Needed 600 times a year, this piece turns a piston's 3.6 mm stroke into the radial motion of three gripper jaws, 120° apart, and centres them. Heights run from its lower end with the jaws open: a piston's hollow nipple enters there with an 11.17 mm pilot, 1.4 mm long, and an M11 × 0.75 thread from 2.9 to 7.4 mm; a sealed 14 mm bore guides the lower end; a fixed 11.1 mm tube head fills the middle from 7.8 mm, with a 14 mm collar from 16.3 mm; a cover lies at 18.8 mm. Each jaw, its underside at 10.1 mm, has a T-slot 6 mm wide and 2.7 mm deep with a 3.3 mm throat between lips 2.2 mm thick, leaning 35° inward going up, its floor 13.7 mm from the axis at 18.6 mm. Under each jaw the housing has a pocket 7.8 mm wide, its floor at 5.6 mm and its round end 19.9 mm from the axis. The pull, downward, reaches 691 N, and the push that opens the jaws, upward, 774 N; either may fall on one jaw, in grease.

Sliding under load on slanted faces calls for a hard surface on a tough core, so this is 16MnCr5: turned and tapped, milled to three hooks, case hardened, then ground on stem, bore and ramps.

The worst case is one hook with the whole load: the pull gives 691 ÷ sin 35° = 1,205 N square to the ramp, the push 774 ÷ sin 35° = 1,349 N. With the jaws closed the hook has dropped 3.6 mm and only about 5.7 mm of ramp engages, so the 3 mm neck carries a mean of about 70 MPa in tension from the pull and 79 MPa in compression from the push, with bending on top. The hook is 5.8 mm wide with 0.03 mm of play at floor and lips, and its long edges are chamfered 0.5 mm to clear rounded slot corners.

The 13.96 mm stem does the centring. The 11.2 mm bore stays clear of the tube's head and only limits tilt. Above 16 mm the middle opens to 20 mm for the tube's collar. Fillets of 2.6 mm between the arms and 0.5 mm under them ease the roots.

The model, in build123d:

```python
"""Wedge. The origin is at the stem's lower end; heights named _Z count from the gripper's mounting face, 16.4 mm below it with the jaws open."""

from math import cos, radians, sin, tan
from build123d import *

JAW_ANGLES = (90, 210, 330)
EDGE = 0.3
STROKE = 3.6
ROOF_Z = 16.4
LEAD_W, LEAD_ANGLE = 0.35, 20  # lead-in for seals
LEAD_H = LEAD_W / tan(radians(LEAD_ANGLE))
SPIGOT_Z = 7
PISTON_Z = SPIGOT_Z + STROKE
SEAT_H = ROOF_Z - PISTON_Z
JOINT_D = 11
NUT_FROM, NUT_TO = 1.8, 7.2  # the thread in the stem
STEP_Z = 35
RAMP_ANGLE, RAMP_R = 35, 13.7  # the T-slot's floor has this radius at the height STEP_Z
T_SLOT_H = 2.7
T_SLOT_FILLET = 0.5  # the hook's edges are chamfered by as much
HOOK_W, HOOK_NECK, HOOK_PLAY, HOOK_GROOVE, HOOK_END, HOOK_LEAD = 5.8, 3, 0.03, 2.6, 18.8, 0.6
WEDGE_Z = PISTON_Z + SEAT_H
WEDGE_STEM_D, HUB_D, ARM_H, ARM_FILLET, WEDGE_H = 13.96, 13.6, 9.6, 2.6, 18.4
RUN_OUT_R, RUN_OUT_ANGLE = 0.5, 20  # the ground stem's run-out ends in a fillet under the arms
RUN_OUT_H = ARM_H - RUN_OUT_R
WEDGE_BORE_D, WEDGE_ROOM_D, WEDGE_ROOM_H = 11.2, 20, 16


def turned(angles):
    return [Rot(0, 0, angle) for angle in angles]


def ramp_plane(x, z):
    """The floor of a jaw's T-slot, looking inward and down, with its x up the ramp."""
    a = radians(RAMP_ANGLE)
    return Plane((x, 0, z), x_dir=(-sin(a), 0, cos(a)), z_dir=(-cos(a), 0, -sin(a)))


def across_ramp(ramp):
    """The plane of the T-slot's section, with its y from the floor toward the lips."""
    return Plane(ramp.origin, x_dir=ramp.y_dir, z_dir=ramp.x_dir)


def revolved(*corners):
    """A turned shape about z from its (radius, height) corners."""
    with BuildPart() as shape:
        with BuildSketch(Plane.XZ):
            Polygon(*corners, align=None)
        revolve(axis=Axis.Z)
    return shape.part


def cut(shape, places):
    with Locations(*places):
        add(shape, mode=Mode.SUBTRACT)


def hook_relief():
    """What is milled off an arm along +x to leave its T-hook: all beyond the ramp, a slanted groove in each side, and the four edges."""
    ramp = ramp_plane(RAMP_R, STEP_Z - WEDGE_Z)
    with BuildPart() as relief:
        with BuildSketch(ramp.offset(HOOK_PLAY)):
            Rectangle(2 * HOOK_END, 2 * HOOK_W)
        extrude(amount=-WEDGE_H)
        with BuildSketch(ramp.offset(T_SLOT_H - HOOK_PLAY)):
            Rectangle(2 * HOOK_END, 2 * HOOK_W)
            Rectangle(2 * HOOK_END, HOOK_NECK, mode=Mode.SUBTRACT)
        extrude(amount=HOOK_GROOVE)
        with BuildSketch(across_ramp(ramp)):
            with Locations((0, T_SLOT_H / 2)):
                Rectangle(2 * HOOK_W, T_SLOT_H - 2 * HOOK_PLAY)
            with BuildSketch(mode=Mode.SUBTRACT) as head:
                with Locations((0, T_SLOT_H / 2)):
                    Rectangle(HOOK_W, T_SLOT_H - 2 * HOOK_PLAY)
                chamfer(head.vertices(), T_SLOT_FILLET)
        extrude(amount=HOOK_END, both=True)
    return relief.part


def run_out_start(r):
    """The height at which the slope of the stem's run-out has this radius."""
    return RUN_OUT_H - (r - HUB_D / 2) / tan(radians(RUN_OUT_ANGLE))


stem, hub, nut, bore, room = WEDGE_STEM_D / 2, HUB_D / 2, JOINT_D / 2, WEDGE_BORE_D / 2, WEDGE_ROOM_D / 2
with BuildPart() as wedge:
    add(revolved((0, 0), (stem - LEAD_W, 0), (stem, LEAD_H), (stem, run_out_start(stem)), (hub, RUN_OUT_H), (0, RUN_OUT_H)))
    with BuildSketch(Plane.XY.offset(RUN_OUT_H)) as star:
        Circle(hub)
        with Locations(*turned(JAW_ANGLES)):
            Rectangle(HOOK_END, HOOK_W, align=(Align.MIN, Align.CENTER))
        chamfer(star.vertices().filter_by(lambda corner: corner.center().length > HOOK_END), HOOK_LEAD)
        fillet(star.vertices().filter_by(lambda corner: corner.center().length < HUB_D), ARM_FILLET)
    extrude(amount=WEDGE_H - RUN_OUT_H)
    # The arms' underside, with its fillet into the hub
    with BuildSketch(Plane.XZ):
        SlotCenterPoint((HOOK_END, RUN_OUT_H), (hub + RUN_OUT_R, RUN_OUT_H), 2 * RUN_OUT_R)
    revolve(axis=Axis.Z, mode=Mode.SUBTRACT)
    cut(hook_relief(), turned(JAW_ANGLES))
    # Pilot and thread for the piston, the bore round the tube's head, and the room for its collar
    add(revolved((0, 0), (bore + EDGE, 0), (bore, EDGE), (bore, NUT_FROM), (nut, NUT_FROM), (nut, NUT_TO), (bore, NUT_TO),
                 (bore, WEDGE_ROOM_H - EDGE), (bore + EDGE, WEDGE_ROOM_H), (room, WEDGE_ROOM_H), (room, WEDGE_H), (0, WEDGE_H)), mode=Mode.SUBTRACT)

result = wedge.part
```
